This housing holds the gear pump and valves of a steering ram, between a motor and a manifold, at up to 62 bar. Depths run from the manifold's face and heights from the drive shaft: two gears, 15.6 mm across and 7.000 ± 0.008 mm wide, lie at heights 0 and -13.6 with 6 mm journals in 8 × 8 mm bushes; the manifold's oil lines arrive at y = ±23.5, height 13, and at y = 0, height 23, the last from the reservoir; the manifold's face has M5 threads at y = ±20, height 34, and at y = ±22.5, height -12.5, and 4 mm dowel holes at y = ±18.5, height 4.7; the shaft ends 54 mm deep in a 15 mm coupling and needs a 6 × 16 × 5 mm lip seal; the motor has a 25 mm spigot, 2.5 mm long, and two tapped M6 holes 58 mm apart. It also houses two check valves with 6 mm balls and an 8 mm shuttle between them, two suction valves with 6 mm balls, and a G1/4 filling port; gears may not be matched to housings, and 1,000 are needed a year.

Unmatched gears mean that the pocket's depth must be right by machining alone. The pockets are 7.020 mm deep, which leaves 0.02 mm of side play. One cutter finishes the face and both floors in one set-up, so a change of tool can't enter the depth. But limits of ±0.011 mm on the place of each would still let a pocket be 6.998 mm deep, and a gear of 7.008 mm would be 0.010 mm too wide for it, and jam. So the depth itself, from face to floor, is held to 7.020 ± 0.008 mm; the side play then stays between 0.004 and 0.036 mm. The model has the nominal depth, and a comment beside it gives this tolerance.

The outline is extruded in 6061-T6 and cut to 60.5 mm. Toward the manifold it is milled to a narrower neck, whose flutes give a key access to the motor's two screws. The motor so comes off with the oil circuit shut.

The shuttle and check valves share one cross-bore, and the suction valves enter from below, so each valve can be reached through its own plug. A lifted suction ball stops after 1.5 mm on a 5.2 mm rim, and oil passes it through a 7 × 3 mm slot.

A gallery round the shaft leads to the reservoir, which keeps pump pressure off the lip seal. Four M5 screws pass through the length.

CAD program (CadQuery, mm):

```python
"""Pump body. x runs along the drive shaft toward the manifold, whose face is at x = -33.5; the motor's is at x = -94. Heights, named _V, are measured up from the shaft's axis."""

import cadquery as cq
from math import acos, atan2, cos, hypot, radians, sin, sqrt, tan

M10_FINE = (10, 1)
G14 = (13.157, 1.337)  # ISO 228 G1/4
CLEAR_M5 = 5.5
CLEAR_M6 = 6.6
DRILL_POINT = 140
LEAD = 0.4
THIN_CORD = 1.5
THIN_DEEP = 1.15
THICK_CORD, THICK_DEEP, THICK_WIDE = 2, 1.55, 2.7
PORT_RING = 6
PLUG_RING = 10
CAP_RING = 13
PUMP_RING = 33
SEAL_LEAD = 20  # the slope of a cone that a seal is pushed over
HALF_W, TOP_V, BOTTOM_V = 38.5, 42, -27
PUMP_X = -33.5
WAY_D, PORT_D, LINK_D = 5.5, 5, 4
LINE_Y, LINE_V, T_V = 23.5, 13, 23
EXPANDER_D = 5
EXPANDER_L = 5.5
DOWEL_D, DOWEL_L = 4, 10
MOTOR_X, STEP_X = -94, -52.5
PUMP_R, PUMP_TOP_HALF, PUMP_TOP_R, PUMP_SHOULDER_V, PUMP_SIDE_V = 35.5, 23.5, 7.5, 29, 8.5
NECK_SHOULDER_Y = 28.2
NECK_CORNERS = [(34.5, 14.5, 8), (23, 4.5, 7), (23, -3.5, 7)]  # y, height, radius
NECK_LOBE_V, NECK_LOBE_R = -14.5, 8
VALVE_X, VALVE_V = -69, 19
MOTOR_SCREW_Y = 29
MOTOR_SCREW_SINK = 25
PUMP_SCREWS = [(s * y, v) for y, v in ((20, 34), (22.5, -12.5)) for s in (1, -1)]
PUMP_SCREW_SINK = 11
PUMP_DOWELS = [(18.5, 4.7), (-18.5, 4.7)]
MODULE = 1
TEETH = 13
SHIFT = 0.3
GEAR_W = 7
CENTRES = 13.6
GEAR_D = MODULE * (TEETH + 2 + 2 * SHIFT)
SIDE_PLAY, TIP_PLAY = 0.02, 0.05
POCKET_D, POCKET_DEEP, MESH_V, PUMP_PORT_Y = GEAR_D + TIP_PLAY, GEAR_W + SIDE_PLAY, -CENTRES / 2, 10.5  # both pockets' depth, from face to floor, is held to plus or minus 0.008, since a gear can be 7.008 wide
GEAR_BUSH_D = 8
GEAR_BUSH_L = 8
SHAFT_WAY_D = 7
BUSH_SUNK, BUSH_LEAD = 0.5, 0.2  # ISO 3547 bushes are 0.25 longer or shorter, and stay below the gears' faces
SEAL_D, SEAL_L, SEAL_DEEP, CIRCLIP_D, CIRCLIP_T = 16, 5, 19, 16.8, 1
SHAFT_GALLERY_D, SHAFT_GALLERY_L = 11, 10
BALL_D = 6
SHUTTLE_D = 8
BALL_LIFT = 1.5
RISER_Y, RISER_D, GALLERY_Y, GALLERY_D = 13, 4.5, 7.5, 10
SLEEVE_D = 11
SLEEVE_SHOULDER_Y = 16.5
CAP_DRILL_Y = 20.5
SUCTION_SPRING_WIRE, SUCTION_SPRING_OUTER, SUCTION_SPRING_FITTED = 0.3, 5, 9.5  # 0.1 N on the 3.5 seat is 0.1 bar: while a relief valve in the manifold blows, the cylinder's other chamber refills through a suction valve and a check valve, from 0.1 bar of vacuum
SUCTION_V = -27
SUCTION_SPOT_D = 16.5
SUCTION_FEED = 7.5
SUCTION_L = 16.5
SUCTION_D = 8
SUCTION_SEAT_D = 3.5
SUCTION_DRILL_AT = 10.5
SUCTION_POCKET_D, RISER_SLOT_L, RISER_SLOT_W, RISER_SLOT_R = 5.2, 7, 3, 0.5  # the lifted ball stops on the rim of its spring's pocket, and the oil passes it in the ends of a slot up the riser
FILL_VALVE_D = 5.5
FILL_VALVE_DEEP = 16
VALVE_CAP_L = 10
FILLER_PLUG_L = 7
SUCTION_PLUG_L = 6  # sunk in the belly
MOTOR_SPIGOT_D = 25
MOTOR_SPIGOT_L = 2.5


def seated(ball_d, hole_d):
    """How far a ball's centre stands from the rim that it sits on."""
    return sqrt(ball_d**2 - hole_d**2) / 2


def cone_length(wide, narrow, slope=SEAL_LEAD):
    return round((wide - narrow) / 2 / tan(radians(slope)), 2)


SUCTION_BALL_V = SUCTION_V + SUCTION_L + seated(BALL_D, SUCTION_SEAT_D)
SUCTION_STOP_V = round(SUCTION_BALL_V + BALL_LIFT + seated(BALL_D, SUCTION_POCKET_D), 2)
SUCTION_SPRING_V = SUCTION_BALL_V + seated(BALL_D, SUCTION_SPRING_OUTER - 2 * SUCTION_SPRING_WIRE)


class Bore:
    def __init__(self, name, spots, how, d, depth, under=0, pitch=0, lead=0):
        self.name, self.spots, self.how = name, spots, how
        self.d, self.depth, self.under = d, depth, under
        self.pitch, self.lead = pitch, lead


NORMALS = {"+X": (1, 0, 0), "-X": (-1, 0, 0), "+Y": (0, 1, 0), "-Y": (0, -1, 0), "+Z": (0, 0, 1), "-Z": (0, 0, -1)}


def tapped(name, spots, thread, engaged, under=None, lead=LEAD):
    """A blind thread for a screw that goes `engaged` deep."""
    d, pitch = thread
    depth = round(engaged + 1.5 * pitch + 0.05, 1)
    return Bore(name, spots, "tapped", d, depth, under or round(depth + 1.5 * pitch + 0.3, 1), pitch, lead)


def reamed(name, spots, d, depth, under=None, lead=0.3):
    return Bore(name, spots, "reamed", d, depth, under or depth + 0.7, 0, lead)


def coned(name, spots, wide, d, slope=SEAL_LEAD):
    """The lead-in for an O-ring, from the end of a wider hole into the bore that it seals in."""
    return Bore(name, spots, "coned", d, cone_length(wide, d, slope), lead=(wide - d) / 2)


def sunk(spots, face, depth):
    return [tuple(p - n * depth for p, n in zip(spot, NORMALS[face])) for spot in spots]


def ring_recess(name, spots, ring):
    return Bore(name, spots, "milled", ring + 2 * THIN_CORD, THIN_DEEP)


def pilot_d(bore):
    """The drill that goes before a tap, reamer or boring head."""
    return {"tapped": round(bore.d - bore.pitch, 1), "reamed": bore.d - 0.2, "bored": round(bore.d - 0.5, 1)}.get(bore.how, bore.d)


def point_length(d):
    return d / 2 / tan(radians(DRILL_POINT / 2))


def bore_outline(bore):
    r, drill = bore.d / 2, pilot_d(bore) / 2
    if bore.how == "coned":
        return [(0, 0), (r + bore.lead, 0), (r, -bore.depth), (0, -bore.depth)]
    points = [(r + bore.lead, 0), (r, -bore.lead)] if bore.lead else [(r, 0)]
    points.append((r, -bore.depth))
    if bore.under:
        points += [(drill, -bore.depth), (drill, -bore.under)]
    pointed = bore.how == "drilled" or bore.under
    return [(0, 0), *points, (0, points[-1][1] - (point_length(2 * drill) if pointed else 0))]


def cut_holes(body, table):
    """Cuts a hole table, {face: [Bore, ...]}, into the body."""
    for face, bores in table.items():
        for bore in bores:
            tool = cq.Workplane("XZ").polyline(bore_outline(bore)).close().revolve(360, (0, 0, 0), (0, 1, 0)).val()
            for spot in bore.spots:
                body = body.cut(tool.moved(cq.Plane(origin=spot, normal=NORMALS[face]).location))
    return body


def ring_groove(ring):
    """Inner and outer radius of the face groove for a thick O-ring."""
    return ring / 2 + THICK_CORD - THICK_WIDE, ring / 2 + THICK_CORD


def ring_groove_tool(spot, face, ring):
    inner, outer = ring_groove(ring)
    plane = cq.Plane(origin=spot, normal=NORMALS[face])
    return cq.Workplane(plane).circle(outer).circle(inner).extrude(-THICK_DEEP)


def both_sides(corners):
    return [*corners, *[(-c[0], *c[1:]) for c in reversed(corners)]]


def on_x(x, places):
    return [(x, y, v) for y, v in places]


def pump_section():
    """The pump's extruded section, as (y, height)."""
    lean = atan2(PUMP_SIDE_V, HALF_W) - acos(PUMP_R / hypot(HALF_W, PUMP_SIDE_V))
    side = [(PUMP_TOP_HALF, TOP_V), (HALF_W, PUMP_SHOULDER_V), (HALF_W, PUMP_SIDE_V), (PUMP_R * cos(lean), PUMP_R * sin(lean))]
    return belly_section(side, [(PUMP_TOP_HALF, TOP_V, PUMP_TOP_R)])


NECK_SHOULDER_V = TOP_V + (PUMP_SHOULDER_V - TOP_V) * (NECK_SHOULDER_Y - PUMP_TOP_HALF) / (HALF_W - PUMP_TOP_HALF)
NECK_SIDE = [(PUMP_TOP_HALF, TOP_V, PUMP_TOP_R), (NECK_SHOULDER_Y, NECK_SHOULDER_V, 4), *NECK_CORNERS, (sqrt(PUMP_R**2 - NECK_LOBE_V**2), NECK_LOBE_V, NECK_LOBE_R)]


def neck_section():
    """The waisted section where pump and manifold meet; its flutes clear the motor's screws."""
    return belly_section([c[:2] for c in NECK_SIDE], NECK_SIDE)


def belly_section(side, corners):
    points = both_sides(side[::-1])
    section = cq.Sketch()
    for start, end in zip(points, points[1:]):
        section = section.segment(start, end)
    section = section.arc(points[-1], (0, -PUMP_R), points[0]).assemble()
    for y, v, r in both_sides(corners):
        section = section.reset().vertices(cq.selectors.NearestToPointSelector((y, v, 0))).fillet(r)
    return section.reset()


GEAR_AXES = [(0, 0), (0, -CENTRES)]
LINES = [(LINE_Y, LINE_V), (-LINE_Y, LINE_V), (0, T_V)]
PUMP_L = PUMP_X - MOTOR_X
MOTOR_SCREWS = [(MOTOR_SCREW_Y, 0), (-MOTOR_SCREW_Y, 0)]
SUCTIONS = [(VALVE_X, s * RISER_Y, SUCTION_V) for s in (1, -1)]
SUCTION_SEALS = reamed("suction seals", SUCTIONS, SUCTION_D, SUCTION_L + 1, lead=0)
FILLER = [(VALVE_X, 0, TOP_V)]
FEED_V, FEED_Y = SUCTION_V + SUCTION_FEED, 27
CIRCLIP_GROOVE = (SEAL_DEEP - SEAL_L - CIRCLIP_T - 0.1, SEAL_DEEP - SEAL_L)


def check_valve_bores(side):
    spot = [(VALVE_X, side * HALF_W, VALVE_V)]
    thread = tapped("valve cap, G1/4", spot, G14, VALVE_CAP_L, HALF_W - CAP_DRILL_Y, lead=0)  # its drill clears the O-ring past the line
    return [ring_recess("valve cap seal", spot, CAP_RING), thread,
            coned("lead-in to the check seat", [(VALVE_X, side * CAP_DRILL_Y, VALVE_V)], pilot_d(thread), SLEEVE_D),
            Bore("check seat", spot, "bored", SLEEVE_D, HALF_W - SLEEVE_SHOULDER_Y),
            Bore("riser's gallery", spot, "flat", GALLERY_D, HALF_W - GALLERY_Y)]


PUMP_BORES = {
    "+X": [Bore("gear pockets", on_x(PUMP_X, GEAR_AXES), "bored", POCKET_D, POCKET_DEEP),
           Bore("gear bushes", on_x(PUMP_X - POCKET_DEEP, GEAR_AXES), "bored", GEAR_BUSH_D, GEAR_BUSH_L + BUSH_SUNK, lead=BUSH_LEAD),
           Bore("drive shaft way", on_x(PUMP_X, GEAR_AXES[:1]), "drilled", SHAFT_WAY_D, PUMP_L - SEAL_DEEP - SHAFT_GALLERY_L + 1),
           Bore("idler drain", on_x(PUMP_X, GEAR_AXES[1:]), "drilled", LINK_D, PUMP_X - VALVE_X),
           Bore("pump ports", on_x(PUMP_X, [(s * PUMP_PORT_Y, MESH_V) for s in (1, -1)]), "drilled", PORT_D, PUMP_X - VALVE_X),
           ring_recess("line seals", on_x(PUMP_X, LINES), PORT_RING),
           Bore("lines A, B and T", on_x(PUMP_X, LINES), "drilled", WAY_D, PUMP_X - VALVE_X),
           reamed("dowels", on_x(PUMP_X, PUMP_DOWELS), DOWEL_D, DOWEL_L / 2 + 0.5),
           Bore("pump screws", on_x(PUMP_X, PUMP_SCREWS), "drilled", CLEAR_M5, PUMP_L - PUMP_SCREW_SINK + 1),
           Bore("motor screw heads", on_x(STEP_X, MOTOR_SCREWS), "flat", 11, MOTOR_SCREW_SINK)],

    "-X": [Bore("motor spigot", [(MOTOR_X, 0, 0)], "bored", MOTOR_SPIGOT_D, MOTOR_SPIGOT_L + 0.5, lead=0.5),
           Bore("shaft seal", [(MOTOR_X + MOTOR_SPIGOT_L + 0.5, 0, 0)], "bored", SEAL_D, SEAL_DEEP - MOTOR_SPIGOT_L - 0.5, lead=0.8),
           Bore("gallery for T round the shaft", [(MOTOR_X, 0, 0)], "flat", SHAFT_GALLERY_D, SEAL_DEEP + SHAFT_GALLERY_L),
           Bore("pump screw heads", on_x(MOTOR_X, PUMP_SCREWS), "flat", 9.5, PUMP_SCREW_SINK),
           Bore("motor screws", on_x(MOTOR_X, MOTOR_SCREWS), "drilled", CLEAR_M6, STEP_X - MOTOR_X - MOTOR_SCREW_SINK + 1)],
    "+Z": [ring_recess("filler seal", FILLER, CAP_RING),
           tapped("filler plug, G1/4", FILLER, G14, FILLER_PLUG_L, lead=0),
           reamed("filling valve", FILLER, FILL_VALVE_D, FILL_VALVE_DEEP, lead=0),
           Bore("T down through shuttle bore and shaft way", FILLER, "drilled", PORT_D, TOP_V - FEED_V + 1)],
    "-Z": [Bore("spot faces", [(x, y, -PUMP_R) for x, y, _ in SUCTIONS], "milled", SUCTION_SPOT_D, PUMP_R + SUCTION_V),
           ring_recess("suction plug seals", SUCTIONS, PLUG_RING),
           tapped("suction seats", SUCTIONS, M10_FINE, SUCTION_PLUG_L, SUCTION_DRILL_AT, lead=0),
           coned("lead-in to the suction seals", sunk(SUCTIONS, "-Z", SUCTION_DRILL_AT), M10_FINE[0] - M10_FINE[1], SUCTION_D),
           SUCTION_SEALS,
           Bore("suction balls' rooms", SUCTIONS, "flat", pilot_d(SUCTION_SEALS), SUCTION_STOP_V - SUCTION_V),
           Bore("suction springs", SUCTIONS, "flat", SUCTION_POCKET_D, round(SUCTION_SPRING_V + SUCTION_SPRING_FITTED - SUCTION_V, 2)),
           Bore("risers to the shuttle", SUCTIONS, "drilled", RISER_D, VALVE_V - SUCTION_V - 1)],
    "+Y": [*check_valve_bores(1),
           Bore("expander spot face", [(VALVE_X, PUMP_R, FEED_V)], "flat", 7, PUMP_R - FEED_Y),
           reamed("expander seat", [(VALVE_X, FEED_Y, FEED_V)], EXPANDER_D, EXPANDER_L + 0.5),
           Bore("suction feed", [(VALVE_X, FEED_Y, FEED_V)], "drilled", LINK_D, FEED_Y + RISER_Y)],
    "-Y": [*check_valve_bores(-1),
           reamed("shuttle bore", [(VALVE_X, -HALF_W, VALVE_V)], SHUTTLE_D, HALF_W + GALLERY_Y + 1, lead=0)],
}


def port_slot():
    """Joins the two pump ports to the teeth on each side of the mesh."""
    return (cq.Workplane("YZ", origin=(PUMP_X, 0, MESH_V))
            .slot2D(2 * PUMP_PORT_Y + WAY_D, WAY_D)
            .extrude(-POCKET_DEEP))


belly = PUMP_R + BOTTOM_V
pump = cq.Workplane("YZ", origin=(MOTOR_X, 0, 0)).placeSketch(pump_section()).extrude(STEP_X - MOTOR_X)
neck = cq.Workplane("YZ", origin=(STEP_X, 0, 0)).placeSketch(neck_section()).extrude(PUMP_X - STEP_X)
# the belly is bevelled up to the manifold's underside
bevel = (cq.Workplane("XZ")
         .polyline([(PUMP_X, BOTTOM_V), (PUMP_X - belly - 1, -PUMP_R - 1), (PUMP_X, -PUMP_R - 1)])
         .close()
         .extrude(HALF_W, both=True))
circlip_groove = (cq.Workplane("YZ", origin=(MOTOR_X + CIRCLIP_GROOVE[0], 0, 0))
                  .circle(CIRCLIP_D / 2)
                  .extrude(CIRCLIP_GROOVE[1] - CIRCLIP_GROOVE[0]))
riser_slots = (cq.Workplane("XY", origin=(0, 0, SUCTION_STOP_V))
               .pushPoints([(x, y) for x, y, _ in SUCTIONS])
               .rect(RISER_SLOT_L, RISER_SLOT_W)
               .extrude(VALVE_V - SUCTION_STOP_V)
               .edges("|Z").fillet(RISER_SLOT_R))

pump = (pump.union(neck)
        .cut(bevel)
        .cut(port_slot())
        .cut(ring_groove_tool((PUMP_X, 0, MESH_V), "+X", PUMP_RING))
        .cut(ring_groove_tool((MOTOR_X, 0, 0), "-X", PUMP_RING))
        .cut(circlip_groove))
pump = cut_holes(pump, PUMP_BORES)

result = pump.cut(riser_slots)
```
